- Sits between a fitting body and a PFA tube, 25.4 mm outside and 22.2 mm inside, and seals to both. Acid at 0.3 MPa, up to 100 °C; no rubber or metal in the liquid.
- Datum: end face of the body, outward positive.
- Body: 27 mm socket down to −5 mm, then a 45° cone to a 19 mm bore at −9 mm.
- A union nut presses on the outside of the tube. Tightened, its inner cone measures 29 mm across at +7.0 mm and 25.8 mm at +9.8 mm.
- The tube is pushed on by hand tool and must not slip off.
- Needed: 400 a year.

Both joints are plastic on plastic, so each needs a taper that the nut can load. The sleeve is turned from PFA rod, the same stuff as the tube.

The tip is 21.5 mm across and enters the 22.2 mm tube freely. From there a 30° taper spreads the tube to a 27 mm bulge, and behind that it relaxes onto a 25.5 mm seat, 3 mm long. The nut's cone runs parallel to the taper and leaves about 1.38 mm for the tube's wall. That wall is 1.6 mm as bought, but spreading thins it to about 1.57 mm at the cone's narrow end and 1.48 mm at the wide end, so the squeeze runs from 12% down to 7%.

The tail is 27.15 mm across, a light press in the socket, and ends in a 45° cone that beds on the body's own. A 32 mm collar stops the tube. It stands 0.5 mm off the body, so the nut's thrust goes to the cone and not to the collar.

The bore is 19 mm throughout, with a 0.7 mm chamfer at the mouth.

The part in build123d (millimetres):

```python
"""Fitting sleeve. Its tip enters the tube and spreads it over the bulge; the union nut drives its tail into the body's cone."""

from math import radians, tan
from build123d import *

EDGE = 0.5
PASSAGE_D = 19
SOCKET_D = 27
SOCKET_L = 5
COLLAR_D, COLLAR_GAP, COLLAR_L, TUBE_SEAT_D, TUBE_SEAT_END = 32, 0.5, 2, 25.5, 5
BULGE_D, BULGE_Z, SLEEVE_TIP_D, SLEEVE_MOUTH, FLARE = 27, 6, 21.5, 0.7, 30
SLEEVE_PRESS = 0.15
TAIL_D = PASSAGE_D + 2 * EDGE
TAIL_L = SOCKET_L + (SOCKET_D - TAIL_D) / 2
SLEEVE_L = BULGE_Z + (BULGE_D - SLEEVE_TIP_D) / 2 / tan(radians(FLARE))
UP = (Align.CENTER, Align.CENTER, Align.MIN)


def disc(d, z0, z1, mode=Mode.ADD):
    with Locations((0, 0, z0)):
        Cylinder(d / 2, z1 - z0, align=UP, mode=mode)


def cone(d0, d1, z0, z1, mode=Mode.ADD):
    with Locations((0, 0, z0)):
        Cone(d0 / 2, d1 / 2, z1 - z0, align=UP, mode=mode)


def rims(part, d, *heights):
    """The circular edges of diameter d at these heights."""
    circles = part.edges().filter_by(GeomType.CIRCLE)
    return [e for e in circles if abs(2 * e.radius - d) < 0.01 and any(abs(e.arc_center.Z - z) < 0.01 for z in heights)]


with BuildPart() as sleeve:
    disc(SOCKET_D + SLEEVE_PRESS, -TAIL_L, COLLAR_GAP)
    chamfer(rims(sleeve, SOCKET_D + SLEEVE_PRESS, -TAIL_L), (SOCKET_D + SLEEVE_PRESS - TAIL_D) / 2)
    disc(COLLAR_D, COLLAR_GAP, COLLAR_L)
    disc(TUBE_SEAT_D, COLLAR_L, TUBE_SEAT_END)
    disc(BULGE_D, TUBE_SEAT_END, BULGE_Z)
    cone(BULGE_D, SLEEVE_TIP_D, BULGE_Z, SLEEVE_L)
    Hole(PASSAGE_D / 2)
    chamfer(rims(sleeve, PASSAGE_D, SLEEVE_L), SLEEVE_MOUTH)

result = sleeve.part
```
